Under a crossbeam, slide plates carry the arms of a crucible clamp on greased rail blocks. The gap between slide and crossbeam is open along the slide's flank, and grease could fall on the quartz. Close it. Datum: the slide's lower edge at one end of the flank.

- Slide: 288 mm long, 20 mm thick, with M8 threads in its edge 10 mm up, at 45 and 243 mm along.
- The crossbeam's rail seats begin 60 mm up, a little inboard of the flank.
- As the slide moves, a fixed pad passes over the flank 61 mm up, and a bracket passes 12 mm outside it.
- Folding bellows continue the enclosure at both ends of the slide.
- No load but its own weight and the odd knock.
- 36 a year; it must fit either hand.

A flat strip does the job: 3 mm DC01 sheet, laser-cut and powder-coated, with no fold. It runs the slide's full 288 mm, so it meets the bellows at both ends.

The height is 58 mm. That closes all but 2 mm of the gap to the rail seats and passes 3 mm under the fixed pad. Any taller and a slightly bent strip could catch there.

Two 9 mm holes take M8 screws into the slide's edge, 10 mm above the lower rim. A low screw head adds about 4.4 mm to the 3 mm sheet, well inside the 12 mm to the passing bracket. The sheet stands free above its screws, and at 3 mm it keeps its shape after a knock.

The holes lie symmetrically, so the same strip fits both hands.

The model, in build123d:

```python
"""Skirt."""

from types import SimpleNamespace as Sizes
from build123d import *

CLEAR = {4: 4.5, 5: 5.5, 6: 6.6, 8: 9, 10: 11, 12: 13.5, 27: 30}  # ISO 273
SLIDE = Sizes(inner=580, outer=868, w=228, t=20, block_x=(625, 823), edge_x=(625, 665, 720, 775, 823), dowel_x=(592, 856), arm_x=(735, 765, 795), arm_y=49)
SKIRT = Sizes(h=58, t=3)
NY = (0, -1, 0)
BELOW = (Align.CENTER, Align.CENTER, Align.MAX)


def facing(points, way):
    """A place at each point, with its z axis along way."""
    return [Plane(point, z_dir=way).location for point in points]


def drill(points, out, d, depth):
    """Holes from points on a face that looks along out."""
    with Locations(*facing(points, out)):
        Cylinder(d / 2, depth, align=BELOW, mode=Mode.SUBTRACT)


with BuildPart() as plate:
    Box(SLIDE.outer - SLIDE.inner, SKIRT.t, SKIRT.h, align=Align.MIN)
    drill([(x - SLIDE.inner, 0, SLIDE.t / 2) for x in SLIDE.block_x], NY, CLEAR[8], SKIRT.t)

result = plate.part
```
